In an aluminium condenser, a connecting tube of 12 mm outside diameter has to enter the open end of a header of 26 mm bore, on the same axis, and this part fills the ring between them. It must hold refrigerant at up to 4.15 MPa without a leak, and may reach at most 15 mm into the header, because the first flat tube juts into the bore at 16 mm. The assembled condenser passes through an aluminium brazing furnace at about 600 °C; with two such places in each machine, 4,000 pieces are needed a year.

What is wanted is a thick ring with two close fits, so it is turned from bar in one chucking, which keeps bore and outside concentric. The alloy, 6063, stands the brazing furnace; the heat softens it, and ageing afterwards brings back part of its strength.

Outside it measures 25.9 mm and inside 12.1 mm. Both joints thus have 0.05 mm all round, a gap into which molten filler is drawn. The bar brings no filler of its own, so a ring of filler wire is laid on each joint before the furnace.

The length of 8 mm gives the joints their area. Over the full bore the pressure pushes with 4.15 × π/4 × 26² = 2,200 N. Spread over π × 25.9 × 8 = 650 mm² of braze, that is 3.4 MPa in shear. The same length holds the tube straight while the filler is liquid, and ends well short of the first flat tube.

The part in FreeCAD (millimetres):

```python
"""Wing bush. Takes a crossover in the end of a wing header."""

import FreeCAD as App
import Part
from FreeCAD import Vector

HEADER_BORE = 26
CROSSOVER = (12, 10)
WING_BUSH_L = 8
BRAZE_GAP = 0.1

outer = HEADER_BORE - BRAZE_GAP
bore = CROSSOVER[0] + BRAZE_GAP
length = WING_BUSH_L

bush = Part.makeCylinder(outer / 2, length)
result = bush.cut(Part.makeCylinder(bore / 2, length))
Part.show(result)
```
